Side member of a folding chair's seat, right side, carrying the slats.

Datum: seat pivot axis at the rail's inner face; x forward, y outboard, heights from the axis.

- Pivot: 8 mm rivet through at x = 0. The rear leg's face is at y = 31, with 4 mm of washers between.
- Guide pin, 10 × 65 mm, pressed in at x = −201. It reaches 13 mm into the upright, whose face is at y = 57; a 4 mm washer and 1 mm of play lie between.
- Cross rails enter the inner face at mid-height: tenon 27 × 11 × 22 mm at x = 46.5, and 41 × 11 × 36 mm at x = −160.
- Slats cover x = −274 to 74, resting at height 11. Their 4 mm screws reach 18 mm into the rail at x = −255.8, −214.8, −169.8 and −124.8 (y = 24), and at −79.8, −34.8, 10.2 and 53.5 (y = 11).
- Load: 650 N at x = 53.5.
- 20,000 a year, for heated halls and damp stores.

The leg and the upright lie at different distances, so the rail is 27 mm wide in front and 52 mm behind. A gentle arc between x = −12 and −124 joins the two and avoids short grain.

Maple suits the pressed pin, which loads the wood across the grain. Its hole is 9.9 mm for a light drive fit and 47 mm deep, and the 5 mm floor keeps the pin from moving inward.

The front overhang bends the rail at the pivot hole: 650 × 53.5 / 2,050 mm³ = 17 MPa in a height of 22 mm.

The mortises are 1 mm deeper than the tenons and 3.7 mm longer at each end, so the cutter's round corners stay clear. The front one still has 10 mm of wood ahead of it. Chamfered mouths guide the tenons in.

The outline and mortises are routed from a planed blank. The cross holes are drilled in a jig, which holds the distance from pivot to pin. Screw pilots are 2.8 mm wide and 19 mm deep.

The part in FreeCAD (millimetres):

```python
"""Right rail, mirrored from the left one: its outboard side points to -y, where the brief counts y outboard."""

import math

import FreeCAD as App
import Part
from FreeCAD import Vector

WIDTH = 430
LINK = 201  # seat pivot to guide pin
LEG_T = 22
PIVOT_HOLE = 8.5  # running fit on the rivet
GROOVE_DEPTH = 14  # deep enough that the loaded pin leaves no dent
SEAT_REAR, SEAT_FRONT = -274, 74
SWEEP_FROM, SWEEP_TO, SWEEP_BLEND = -124, -12, 30
SEAT_CORNER_R = 6
SEAT_EDGE_R = 1.5
SLATS, SLAT_PITCH, SLAT_GAP, SLAT_T = 8, 45, 0.6, 9
RAIL_T, CROSS_RAIL_W = 22, 41
RAIL_INSIDE = 136
REAR_RAIL_X = -160  # just ahead of the guide pins
SCREW_Y_REAR, SCREW_Y_FRONT = 160, 147
SINK_DEPTH = 2  # of the screw heads
FRONT_TENON = (27, 22)
REAR_TENON = (CROSS_RAIL_W, 36)
TENON_T, LEAD_IN = 11, 1
MORTISE_R, MORTISE_END = 4.5, 3.7  # a routed mortise runs on until its round corners clear the tenon
TENON_PLAY = 0.2
GUIDE_PLAY, END_PLAY = 1, 1  # along the axis
WASHER_T = 1.6
WAVE_SET = 0.8
GUIDE_T = 4
PIN_L = 65
PIN_HOLE = 9.9  # light drive fit; the floors of hole and groove keep the pin in
SCREW_PILOT = 2.8
SLAT_SCREW_L = 25
PIVOT_GAP = WASHER_T + WAVE_SET + WASHER_T
UPRIGHT_INSIDE = WIDTH / 2 - LEG_T
LEG_OUTSIDE = UPRIGHT_INSIDE - PIVOT_GAP
LEG_INSIDE = LEG_OUTSIDE - LEG_T
SEAT_WIDE = UPRIGHT_INSIDE - GUIDE_T - GUIDE_PLAY
SEAT_NARROW = LEG_INSIDE - PIVOT_GAP
RAIL_WIDE = SEAT_WIDE - RAIL_INSIDE
RAIL_NARROW = SEAT_NARROW - RAIL_INSIDE
PIN_ROOT = UPRIGHT_INSIDE + GROOVE_DEPTH - END_PLAY - PIN_L
SEAMS = [SEAT_FRONT - CROSS_RAIL_W - k * SLAT_PITCH for k in reversed(range(SLATS - 1))]
SLAT_SPANS = list(zip([SEAT_REAR, *SEAMS], [*(x - SLAT_GAP for x in SEAMS), SEAT_FRONT]))
SLAT_X = [(rear + front) / 2 for rear, front in SLAT_SPANS]
SCREW_Y = [SCREW_Y_REAR if x < SWEEP_FROM else SCREW_Y_FRONT for x in SLAT_X]
RAIL_SCREWS = [(x, y - RAIL_INSIDE) for x, y in zip(SLAT_X, SCREW_Y)]
TENON_SETBACK = (CROSS_RAIL_W - FRONT_TENON[0]) / 2  # keeps the front mortise closed at the side rail's end
RAIL_PILOT_DEPTH = SLAT_SCREW_L + SINK_DEPTH - SLAT_T + END_PLAY


def rounded_box(long, wide, height, z, radius):
    """A box centred on the z axis, up from z, with round upright edges."""
    box = Part.makeBox(long, wide, height, Vector(-long / 2, -wide / 2, z))
    upright = [e for e in box.Edges if abs(e.Vertexes[0].Z - e.Vertexes[1].Z) > 1e-6]
    return box.makeFillet(radius, upright)


def mortise(width, length):
    """The room for a tenon, down from z = 0, with a chamfered mouth."""
    long, wide = width + 2 * MORTISE_END, TENON_T + TENON_PLAY
    mouth = rounded_box(long + 2 * LEAD_IN, wide + 2 * LEAD_IN, 2 * LEAD_IN, -LEAD_IN, MORTISE_R + LEAD_IN)
    bottom = min(mouth.Faces, key=lambda f: f.CenterOfMass.z)
    mouth = mouth.makeChamfer(LEAD_IN, bottom.Edges)
    room = rounded_box(long, wide, length + END_PLAY - LEAD_IN, -length - END_PLAY, MORTISE_R)
    return mouth.fuse(room)


def make_left_rail():
    """Origin at the seat pivot on the inner face; it runs under all the slats, with the guide pin in its wide part."""
    # Full width behind, swept in at the front to pass between the rear legs.
    z = -RAIL_T / 2
    run, rise = SWEEP_TO - SWEEP_FROM, RAIL_WIDE - RAIL_NARROW
    half_angle = math.atan2(rise, run)
    sweep_r = math.hypot(run, rise) / (2 * math.sin(half_angle))
    sweep_start = Vector(SWEEP_TO, RAIL_NARROW, z)
    sweep_mid = sweep_start + Vector(-sweep_r * math.sin(half_angle), sweep_r * (1 - math.cos(half_angle)), 0)
    sweep_end = Vector(SWEEP_FROM, RAIL_WIDE, z)
    front = Part.makePolygon([Vector(SEAT_FRONT, 0, z), Vector(SEAT_FRONT, RAIL_NARROW, z), sweep_start])
    sweep = Part.Arc(sweep_start, sweep_mid, sweep_end).toShape()
    rear = Part.makePolygon(
        [sweep_end, Vector(SEAT_REAR, RAIL_WIDE, z), Vector(SEAT_REAR, 0, z), Vector(SEAT_FRONT, 0, z)]
    )
    outline = Part.Wire([*front.Edges, sweep, *rear.Edges])
    rail = Part.Face(outline).extrude(Vector(0, 0, RAIL_T))

    for x, y, radius in (
        (SEAT_REAR, RAIL_WIDE, SEAT_CORNER_R),
        (SWEEP_FROM, RAIL_WIDE, SWEEP_BLEND),
        (SEAT_FRONT, RAIL_NARROW, SEAT_CORNER_R),
    ):
        corner = Vector(x, y, 0)
        edge = min(rail.Edges, key=lambda e: e.CenterOfMass.distanceToPoint(corner))
        rail = rail.makeFillet(radius, [edge])
    lower = [e for e in rail.Edges if abs(e.CenterOfMass.z - z) < 1e-3 and e.CenterOfMass.y > 1e-3]
    rail = rail.makeFillet(SEAT_EDGE_R, lower)

    cutters = []
    for x, tenon in (SLAT_X[7] - TENON_SETBACK, FRONT_TENON), (REAR_RAIL_X, REAR_TENON):
        cutters.append(mortise(*tenon).rotated(Vector(0, 0, 0), Vector(1, 0, 0), 90).translated(Vector(x, 0, 0)))

    for x, y in RAIL_SCREWS:
        cutters.append(
            Part.makeCylinder(SCREW_PILOT / 2, RAIL_PILOT_DEPTH, Vector(x, y, RAIL_T / 2), Vector(0, 0, -1))
        )
    inward = Vector(0, -1, 0)
    cutters.append(Part.makeCylinder(PIVOT_HOLE / 2, RAIL_WIDE + 1, Vector(0, RAIL_WIDE, 0), inward))
    cutters.append(Part.makeCylinder(PIN_HOLE / 2, SEAT_WIDE - PIN_ROOT, Vector(-LINK, RAIL_WIDE, 0), inward))

    for cutter in cutters:
        rail = rail.cut(cutter)
    return rail.removeSplitter()


result = make_left_rail().mirror(Vector(0, 0, 0), Vector(0, 1, 0))
Part.show(result)
```
